We need the lower flange for the two long girders under a brick-handling gantry. Measure everything from its left end and from the girder's middle plane.

A 4 mm web, 148 mm high and 2,665 mm long, stands on the middle plane from the left end. Three cross members, each 80 mm wide, butt against the inner edge, 45 mm from that plane, with centres at 265, 2,000 and 2,660 mm. Square uprights, and on one girder a cabinet's two supports, touch the outer edge, also 45 mm out. All of these are welded on.

Three lugs, 60 mm wide, are welded on top at 165, 1,655 and 2,555 mm, and the girder rests on these. With machine and bricks gathered at the middle of the longer span, the flange carries about 7 kN along its length. It stands indoors on concrete. Make 24 a year.

The flange has to be a straight, weldable strip that reaches every cross member and upright. The two edges at 45 mm make it 90 mm wide, and the far side of the last cross member makes it 2,700 mm long.

Flat bar of mild steel S235 comes in that width, so one saw cut at each end finishes the shape. It is 6 mm thick: 7,000 / (90 x 6) = 13 MPa, so strength leaves ample room. The thickness gives the fillet welds of the 4 mm web a firm seat.

There are no holes, since everything is welded on. Both sawn ends lie open at the foot of the machine, so their edges are broken by 0.3 mm. Paint follows after welding.

The part in build123d (millimetres):

```python
"""Girder flange, drawn standing on its left end (z = 0); the girder's middle plane is x = 0, and +y is up in the machine."""

from build123d import *

EDGE_BREAK = 0.3  # on cut edges that a hand meets
BASE_L = 2700
FLANGE_W = 90
FLANGE_T = 6


def break_edges(blank):
    """Chamfers both faces of a cut plate, or both ends of a sawn bar."""
    low, *_, high = blank.edges().filter_by(Plane.XY).group_by(Axis.Z)
    chamfer(low + high, EDGE_BREAK)


def flat_bar(w, t, length):
    with BuildPart() as bar:
        with BuildSketch():
            Rectangle(w, t)
        extrude(amount=length)
    return bar.part


stock = flat_bar(FLANGE_W, FLANGE_T, BASE_L)

with BuildPart() as blank:
    add(stock)
    break_edges(blank)

result = blank.part
```
